Design the flange by which a diffusion pump's foreline bolts to the customer's backing line. It faces up, and heights are measured down from its seal face.

- The backing line ends in a flat 4-inch ASA flange: 228.6 mm outside, 19.1 thick, 8 holes of 19 on 190.5. Ours must match, with the holes straddling the line to the pump's axis.
- The seal is on our side: an O-ring of 134 mm inside diameter and 3 mm cord, to be squeezed 20 to 28%. It must stay put while the pipes are brought together.
- The foreline's pipe comes from below, 141 mm outside and 128 bore, as raw tube that may be slightly oval. It ends 13.1 mm below the seal face.
- A baffle 126 mm across is lifted out through the flange every year.
- Vacuum inside, with traces of silicone oil; 1 bar outside.
- Yearly need: 150.

The outside, thickness and bolt holes follow the customer's flange. What remains is the seal, the bore and the joint to the pipe. I cut a ring from mild steel plate, because it welds to the pipe, then turn and drill it.

The groove is 2.3 mm deep, which squeezes the 3 mm cord by 0.7 / 3 = 23%. Its inner wall is 134.9 mm across, so the O-ring is stretched over it and stays there during fitting. The atmosphere then pushes the ring against that same wall. The face and groove are turned after welding, since the heat would warp them.

Underneath is a socket 6 mm deep, which puts its floor at 19.1 − 6 = 13.1 mm, where the pipe ends. It is 142.6 mm across, 0.8 a side over the pipe, and a 2 mm chamfer draws an oval end in. Above the socket, 10.8 mm of steel remains under the groove.

The bore of 128.5 lets the baffle out with 1.25 mm a side.

The part in FreeCAD (millimetres):

```python
"""Foreline flange, seal face up. z = 0 is the underside, so the seal face is at z = 19.1."""

import FreeCAD as App
import Part
from FreeCAD import Vector

EDGE = 0.5  # chamfer on turned rims
SOCKET_GAP, SOCKET_LEAD = 0.8, 2  # the socket takes raw pipe, and its chamfer draws that round
RISER_D = 141
FORE_D, FORE_T, FORE_BORE, FORE_SOCKET = 228.6, 19.1, 128.5, 6
FORE_BOLTS = (190.5, 8, 19)
FORE_GROOVE = (134.9, 9.7, 2.3)


def bolt_circle(circle, count, size, height):
    """Holes that straddle the x axis."""
    hole = Part.makeCylinder(size / 2, height, Vector(circle / 2, 0, 0))
    return [
        hole.rotated(Vector(0, 0, 0), Vector(0, 0, 1), (i + 0.5) * 360 / count)
        for i in range(count)
    ]


def ring(outside, inside, height):
    return Part.makeCylinder(outside / 2, height).cut(Part.makeCylinder(inside / 2, height))


outside = FORE_D
bore = FORE_BORE
thick = FORE_T
pipe = RISER_D
socket = FORE_SOCKET
groove = FORE_GROOVE
bolts = FORE_BOLTS

inside, wide, deep = groove
piece = ring(outside, bore, thick)

r = pipe / 2 + SOCKET_GAP
piece = piece.cut(Part.makeCone(r + SOCKET_LEAD, r, SOCKET_LEAD))
piece = piece.cut(Part.makeCylinder(r, socket))

piece = piece.cut(ring(inside + 2 * wide, inside, deep).translated(Vector(0, 0, thick - deep)))
piece = piece.cut(bolt_circle(*bolts, thick))

rims = [
    e for e in piece.Edges
    if isinstance(e.Curve, Part.Circle) and abs(e.Curve.Radius - outside / 2) < 1e-4
]
piece = piece.makeChamfer(EDGE, rims)

result = piece
Part.show(result)
```
